At each end of an overhead rail, a carriage must be stopped by a buffer and warned off by its own radar. One part does both: it backs the buffer and shows the radar a target.

All sizes are from the rail's centre. The rail is a 38 mm tube and passes through the part. On the far side a collar, 45 mm outside and 39 mm inside, is joined to it and bolted to the rail. On the near side sits a hollow buffer of 56 mm outside diameter, which pushes with up to 2.1 kN. The radar's case is 48 mm wide and 40 mm high, with its middle 222 mm straight below the rail. Greenhouse air, damp all year. Quantity: 600 a year.

A flat plate can serve both jobs, so this is one laser-cut piece of 3 mm S235, galvanised after welding. The hole is 39 mm, the same as the collar's bore, and clears the tube by 0.5 mm all round.

The plate is 70 mm wide. That backs the whole 56 mm buffer with 7 mm to spare, and overlaps the radar's 48 mm case by 11 mm on each side. It hangs 260 mm below the rail's centre, 18 mm beyond the case's lower edge, so the radar looks squarely at metal.

The buffer overhangs the collar by 5.5 mm. About 1,440 N of the blow lands on that ring, some 2.9 mm outside the collar, which bends the plate to about 20 MPa. Thickness is therefore no problem. The corners are rounded, 25 mm at the top and 10 mm at the bottom, since the plate hangs where people work.

CAD program (CadQuery, mm):

```python
"""Stop plate. Backs the buffer, and hangs down into the radar's view."""

import cadquery as cq

COLLAR_D = 45
COLLAR_WALL = 3
TARGET_W = 70
TARGET_DROP = 260
PLATE = 3

COLLAR_BORE = COLLAR_D - 2 * COLLAR_WALL

plate = (
    cq.Workplane("XY", origin=(0, -TARGET_DROP, 0))
    .box(TARGET_W, TARGET_DROP + TARGET_W / 2, PLATE, centered=(True, False, False))
    .edges("|Z and <Y")
    .fillet(10)
    .edges("|Z and >Y")
    .fillet(25)
    .faces(">Z")
    .workplane(origin=(0, 0, 0))
    .hole(COLLAR_BORE)
)

result = plate
```
